A steel plate over an incubator's ceiling carries the blower motor and sensors. If it cools, chamber moisture condenses under it. This part insulates its upper side. Datum: the motor's axis on the plate's top; x right, y back, in mm.

- Keep the plate above 34 °C, with humid air at 37 °C below and a 20 °C room above.
- It lies in a well x −108 to 283, y −209 to 162; a sheet-metal deck starts 41 above the plate, and wires cross the well.
- Passing up through it: motor, 84 across; CO2 sensor, 36, at (45, −156); vent filter, 44, at (220, −156); probes, 14, at (−50, −156) and (−10, −156); hose barbs, 16, at (130, −156) and (103, −71); thermostat, 20, at (215, −12); cable gland, 18, at (195, 119).
- A 200 °C heater, 50 × 150, hangs below (160, −12). Its two live terminals and two screw heads come up within that outline, to 12 above the plate.
- Earth stud at (230, 84), its wire leaving rightward.
- Twelve M4 screws hold the plate down, their heads 8 across and 3.1 high: at x −90 and 265, each with y −191, −79, 32 and 144; at x 28 and 147, each with y −191 and 144.
- 400 a year.

Thickness comes from the dew point. With 30 mm of foam (0.04 W/mK) and 10 W/m²K assumed at each surface, the heat flow is 17 K / (0.1 + 0.75 + 0.1) = 18 W/m², and the plate sits near 35 °C. Bare, it would sit near 28 °C and drip. The openings remain weak spots, to be tested. Above the foam, 11 mm stay free below the deck.

The piece fills the whole 391 × 371 mm well, so it also covers the gap round the plate's edge. It is routed from a slab: all cuts go straight through, and no die is needed for 400 a year.

Each opening is wider than its fitting, so the foam drops over them all: 86 mm for the motor, 50 mm for sensor and filter, 26 to 34 mm for the small ones. Over the heater a 90 × 190 mm window keeps the foam 20 mm outside the heater's outline, where the plate is hottest. Steel carries the heat on, though. At worst the plate there is as hot as the heater. In 4 mm stainless steel (15 W/mK) that loses 11 W/m²K, the excess over 37 °C then fades over a length of √(15 × 0.004 / 11) = 0.074 m, and the foam's edge meets 37 + 163 × e^(−20/74) = 161 °C. Polyethylene foam would melt, so the slab must be melamine foam, which bears this and insulates as well. A slot at the earth stud runs 30 mm to the right for the wire.

Twelve holes, 12 mm across, go straight through at the plate's screws and leave 2 mm round each head. Without them the foam would ride on the heads, up to 3.1 mm off the plate, and let room air in beneath. Between the CO2 sensor's opening and the nearest screw's, 8 mm of foam remains.

The part in FreeCAD (millimetres):

```python
"""Plate batt. The motor's axis is at x 95, y 511 here, not at the origin; z = 0 is the plate's top."""

import FreeCAD as App
import Part
from FreeCAD import Vector

WELL_X = (-5, 370)
WELL_Y = (310, 665)
WELL_PLAY = 8
PLATE_BATT = 30  # melamine foam, which bears the heat round the heater
MOTOR_D = 84
HEATER_AT, HEATER = (255, 499), (50, 150, 58)
TAPPED = {"CO2 sensor": (140, 355, 20), "Thermistor": (45, 355, 8), "Limit probe": (85, 355, 8), "Sample barb": (225, 355, 10), "Vent filter": (315, 355, 20),
          "Gas barb": (198, 440, 10), "Thermostat": (310, 499, 10), "Outlet gland": (290, 630, 12)}  # x, y, thread
STUD = (325, 595)  # earth stud
SCREWS = [(x, y) for x in (5, 360) for y in (320, 431.7, 543.3, 655)] + [(x, y) for x in (123.3, 241.7) for y in (320, 655)]  # they hold the plate down
SCREW_HOLE = 12  # clears a head 8 across


def strip(across, high, radius):
    """A block as thick as the batt, with its upright edges rounded."""
    block = Part.makeBox(across[1] - across[0], high[1] - high[0], PLATE_BATT, Vector(across[0], high[0], 0))
    upright = [e for e in block.Edges if e.BoundBox.ZLength > PLATE_BATT / 2]
    return block.makeFillet(radius, upright)


def well():
    """The opening over the blower plate."""
    return strip((WELL_X[0] - WELL_PLAY, WELL_X[1] + WELL_PLAY),
                 (WELL_Y[0] - WELL_PLAY, WELL_Y[1] + WELL_PLAY), WELL_PLAY)


def slot(start, length, width):
    """A slot along x, from the centre of its first round end."""
    x, y = start
    r = width / 2
    outline = Part.Wire([
        Part.LineSegment(Vector(x, y - r, 0), Vector(x + length, y - r, 0)).toShape(),
        Part.Arc(Vector(x + length, y - r, 0), Vector(x + length + r, y, 0), Vector(x + length, y + r, 0)).toShape(),
        Part.LineSegment(Vector(x + length, y + r, 0), Vector(x, y + r, 0)).toShape(),
        Part.Arc(Vector(x, y + r, 0), Vector(x - r, y, 0), Vector(x, y - r, 0)).toShape(),
    ])
    return Part.Face(outline).extrude(Vector(0, 0, PLATE_BATT))


FAN_AT = (95, 511)

openings = [Part.makeCylinder(MOTOR_D / 2 + 1, PLATE_BATT, Vector(*FAN_AT, 0))]
for x, y, thread in TAPPED.values():
    openings.append(Part.makeCylinder(thread + 5, PLATE_BATT, Vector(x, y, 0)))
half_x, half_y = HEATER[0] / 2 + 20, HEATER[1] / 2 + 20
openings.append(strip((HEATER_AT[0] - half_x, HEATER_AT[0] + half_x),
                      (HEATER_AT[1] - half_y, HEATER_AT[1] + half_y), 10))
openings.append(slot(STUD, 30, 26))
for x, y in SCREWS:
    openings.append(Part.makeCylinder(SCREW_HOLE / 2, PLATE_BATT, Vector(x, y, 0)))

batt = well()
for opening in openings:
    batt = batt.cut(opening)

result = batt
Part.show(result)
```
